Half of a self-rolling pet ball needs a covering that grips floors, runs quietly and is kind to a small dog's teeth at 200 N, with no edge that they can lift. It lies on a hard ABS cup, measured from the ball's centre: a sphere of 24.3 mm radius that passes into a cone, 24 mm in radius at the rim, 1.2 mm below the equator. The cup has ten holes on a circle of 15.8 mm radius, 1.8 mm wide outside and 2.2 inside, through a wall 1.7 mm thick; nothing may stand out inside it, where a core turns. The ball is 52 mm across and must roll evenly, and a flush ring closes the rim. Saliva is normal; 200,000 a year.

Anything pulled on can be pulled off, so this is TPU shot over the cup. It runs into the ten holes, and since they widen inward, the studs hold like rivets. They end flush with the cup's inside.

The skin fills the space up to 26 mm radius: 1.7 mm over the sphere, about 2 at the rim.

For grip there are ten chevron grooves, 36 degrees apart. Raised treads would make the ball rumble and give teeth a hold; sunk ones leave the ground between them on the true sphere. Some rumble stays: the grooves are up to 7 mm across, so on a hard floor the ball dips by up to 7² / (8 x 26) = 0.24 mm over each. If that is too loud, grooves 2.5 mm across bring it down to 0.03 mm, and still have room for their two flanks, 2.2 mm together. Each groove is deepest at its bend, 0.7 mm, where 1.0 mm of skin is left, and runs out to nothing toward pole and rim. The flanks slope by 1.6 mm for each mm of depth, so the soft part comes off its mould without slides.

The part in CadQuery (millimetres):

```python
"""Lower skin."""

from math import cos, degrees, radians, sin, sqrt, tan
import cadquery as cq

BALL_R = 26
BAND_W = 2.4
RIM_Z = BAND_W / 2
TREADS = 10
TREAD_LONGITUDE = 8  # of the first groove's point
TREAD_FLANK = 1.6  # width of a flank for each mm of depth
TREAD_BEND = ((52, 0), (55, 19), 0.7)
TREAD_POLE_LEG = [((23, 20), (23, 38.5), -0.05), ((30, 9), (31, 28.5), 0.2), ((40, 3.5), (42, 21.5), 0.5), TREAD_BEND]
TREAD_BAND_LEG = [TREAD_BEND, ((67, 11.5), (69, 26.5), 0.4), ((83.5, 21), (83.5, 34.5), -0.05)]
CUP_R = 24.3
CAVITY_R = 22.6
SHOULDER_R = 24  # the band's seat
KEYS, KEY_D, KEY_TAPER = 10, 1.8, 5  # holes through which the skins lock into the cups
LOWER_KEY_R = 15.8


def leg(radius, other):
    """The second coordinate of a point on a circle about the ball's centre."""
    return sqrt(radius**2 - other**2)


def lean(height, angle):
    return height * tan(radians(angle))


def polar(radius, angle):
    return radius * cos(radians(angle)), radius * sin(radians(angle))


def tread_section(edge_a, edge_b, depth):
    """The cross-section of a groove between two points on the ball."""
    a, b = [cq.Vector(*polar(sin(radians(off)), along), cos(radians(off))) for off, along in (edge_a, edge_b)]
    half, over = degrees(a.getAngle(b)) / 2, 0.5
    floor, mouth = half - degrees(depth * TREAD_FLANK / BALL_R), half + degrees(over * TREAD_FLANK / BALL_R)
    return (
        cq.Workplane(cq.Plane((0, 0, 0), a + b, a.cross(b)))
        .moveTo(*polar(BALL_R - depth, -floor))
        .threePointArc((BALL_R - depth, 0), polar(BALL_R - depth, floor))
        .lineTo(*polar(BALL_R + over, mouth))
        .threePointArc((BALL_R + over, 0), polar(BALL_R + over, -mouth))
        .close()
        .val()
    )


def treaded_half():
    """Half the ball, solid, with its chevron grooves."""
    pole_leg, band_leg = [
        cq.Solid.makeLoft([tread_section(*row) for row in rows]) for rows in (TREAD_POLE_LEG, TREAD_BAND_LEG)
    ]
    groove = cq.Workplane(obj=pole_leg).union(cq.Workplane(obj=band_leg))
    above_rim = cq.Workplane(origin=(0, 0, RIM_Z)).box(3 * BALL_R, 3 * BALL_R, 2 * BALL_R, centered=(True, True, False))
    half = cq.Workplane().sphere(BALL_R).rotate((0, 0, 0), (0, 0, 1), TREAD_LONGITUDE).intersect(above_rim)
    for k in range(TREADS):
        half = half.cut(groove.rotate((0, 0, 0), (0, 0, 1), TREAD_LONGITUDE + 360 * k / TREADS))
    return half


def lower_outside():
    return treaded_half().mirror("XY")


def key_holes(circle_r):
    """Holes that widen inward, so that the skin's studs hold like rivets."""
    outer_z, length = leg(CUP_R, circle_r - KEY_D), 6
    outer_r = KEY_D / 2 - lean(1.5, KEY_TAPER)
    hole = cq.Solid.makeCone(outer_r, outer_r + lean(length, KEY_TAPER), length)
    return (
        cq.Workplane(origin=(0, 0, -outer_z))
        .polarArray(circle_r, 180 / KEYS, 360, KEYS)
        .eachpoint(lambda loc: hole.moved(loc), combine=True)
    )


def lower_cup_outside():
    """The lower cup, solid, up to the shoulder for the band."""
    return (
        cq.Workplane("XZ")
        .moveTo(0, -CUP_R)
        .threePointArc((leg(CUP_R, 16), -16), (leg(CUP_R, 7), -7))
        .lineTo(SHOULDER_R, -RIM_Z)
        .lineTo(0, -RIM_Z)
        .close()
        .revolve(360, (0, 0, 0), (0, 1, 0))
    )


def make_lower_skin():
    cup = lower_cup_outside().cut(key_holes(LOWER_KEY_R))
    cavity = cq.Workplane().sphere(CAVITY_R)
    return lower_outside().cut(cup).cut(cavity)


result = make_lower_skin()
```
